Each end of a contactor's magnet coil comes out at a terminal, where the fitter connects a control wire of up to 2.5 mm² under an M3 screw with a 7 mm washer. The screw goes in parallel to the coil's axis.

The terminal is anchored in the coil's insulation. Seen from the coil's axis, the turns end at 30.75 mm radius, a 0.6 mm barrier lies on them, and the finished tape surface is at 33.5 mm. The anchored part must fit between barrier and surface. Some 20 mm of the coil's length is free for it. The coil's lead, 2 mm wide, comes through the barrier and is soldered over 6 mm at the end furthest from the screw.

The coil runs on 220 V DC and has 1,280 ohm. It may reach 120 °C and is jolted 1,000 times an hour. There are two terminals to a coil, so 4,000 a year.

The current is only 220 V / 1,280 ohm = 0.17 A, so handling and the screw decide the sizes. I use 1.5 mm brass C260, laser-cut, formed and tapped, then tinned so that the lead solders easily.

A foot 6 mm wide and 20 long lies along the coil under the tape. It occupies 31.35 to 32.85 mm radius, so tape can cover it. Its length gives the varnished tape a good hold and leaves room for the solder joint, well away from the screw.

The strip then turns outward with an inside radius of one thickness and widens to a channel, 12 mm across and 11 long. The channel is 9 mm inside, so the 7 mm washer drops in. Its sides rise 4 mm above the floor and stop the wire swinging out as the screw is tightened.

The M3 thread is cut straight into the floor, three turns deep. It is 40.5 mm from the coil's axis, so the screw's shank passes 5.5 mm clear of the tape.

CAD program (build123d, mm):

```python
"""Coil terminal."""

from math import copysign, radians, sin, tan
from build123d import *

BAR_L = 380
COIL_D = 67
WINDING_D = 61.5
TAG_T = 1.5
TAG_W = 12
TAG_H = 5.5
TAG_END = 46
TAG_SCREW = 40.5
TAG_FOOT = (TAG_W - 4 * TAG_T, 20)  # wide, long; under the tape
TAG_BARRIER = 0.6
ALONG_Y = Plane.XZ  # sketches in x and z; offsets run toward -y
HANGING = (Align.CENTER, Align.CENTER, Align.MAX)


def outline(corners):
    """A face from its corners (a, b) or (a, b, radius)."""
    points, arcs, edges = [Vector(*c[:2]) for c in corners], [], []
    for corner, before, p, after in zip(corners, points[-1:] + points, points, points[1:] + points):
        back, on, r = (before - p).normalized(), (after - p).normalized(), sum(corner[2:])
        half = radians(back.get_angle(on)) / 2
        arcs.append((p + back * (r / tan(half)), p + (back + on).normalized() * (r / sin(half) - r), p + on * (r / tan(half))))
    for (_, _, last), (start, middle, end) in zip(arcs[-1:] + arcs, arcs):
        if (start - last).length > 1e-6:
            edges.append(Edge.make_line(last, start))
        if (end - start).length > 1e-6:
            edges.append(Edge.make_three_point_arc(start, middle, end))
    face = Face(Wire(edges))
    return face if face.normal_at().Z > 0 else -face


def band(path, thickness):
    """The section of a bent strip, from the corners and radii of its centre line."""
    points = [Vector(*c[:2]) for c in path]
    ways = [(b - a).normalized() for a, b in zip(points, points[1:])]
    sides = {1: [], -1: []}
    for corner, p, a, b in zip(path, points, ways[:1] + ways, ways + ways[-1:]):
        for side, row in sides.items():
            q = p + Vector(-(a + b).Y, (a + b).X) * (side * thickness / 2 / (1 + a.dot(b)))
            row.append((q.X, q.Y, *(r - side * copysign(thickness / 2, a.cross(b).Z) for r in corner[2:])))
    return outline(sides[1] + sides[-1][::-1])


def about(middle, width):
    return middle - width / 2, middle + width / 2


def prism(face, plane, start, end, taper=0, mode=Mode.ADD):
    """Extrudes a face between two offsets of a plane; a taper narrows it toward the end."""
    face = plane.offset(start) * face
    extrude(face if end > start else -face, abs(end - start), taper=taper, mode=mode)


def holes(plane, spots, diameter, depth=None):
    """Holes square to a plane: through all, or blind."""
    with Locations(*[plane.location * Pos(*spot) for spot in spots]):
        Cylinder(diameter / 2, depth or 2 * BAR_L, align=HANGING if depth else Align.CENTER, mode=Mode.SUBTRACT)


foot, side, mid = WINDING_D / 2 + TAG_BARRIER + TAG_T / 2, (TAG_W - TAG_T) / 2, TAG_T / 2
with BuildPart() as terminal:
    prism(band([(foot, -TAG_FOOT[1]), (foot, mid, 1.5 * TAG_T), (TAG_SCREW, mid)], TAG_T), ALONG_Y, *about(0, TAG_FOOT[0]))
    prism(band([(-side, TAG_H), (-side, mid, 1.5 * TAG_T), (side, mid, 1.5 * TAG_T), (side, TAG_H)], TAG_T), Plane.YZ, COIL_D / 2 + TAG_T, TAG_END)
    holes(Plane.XY, [(TAG_SCREW, 0)], 3)

result = terminal.part
```
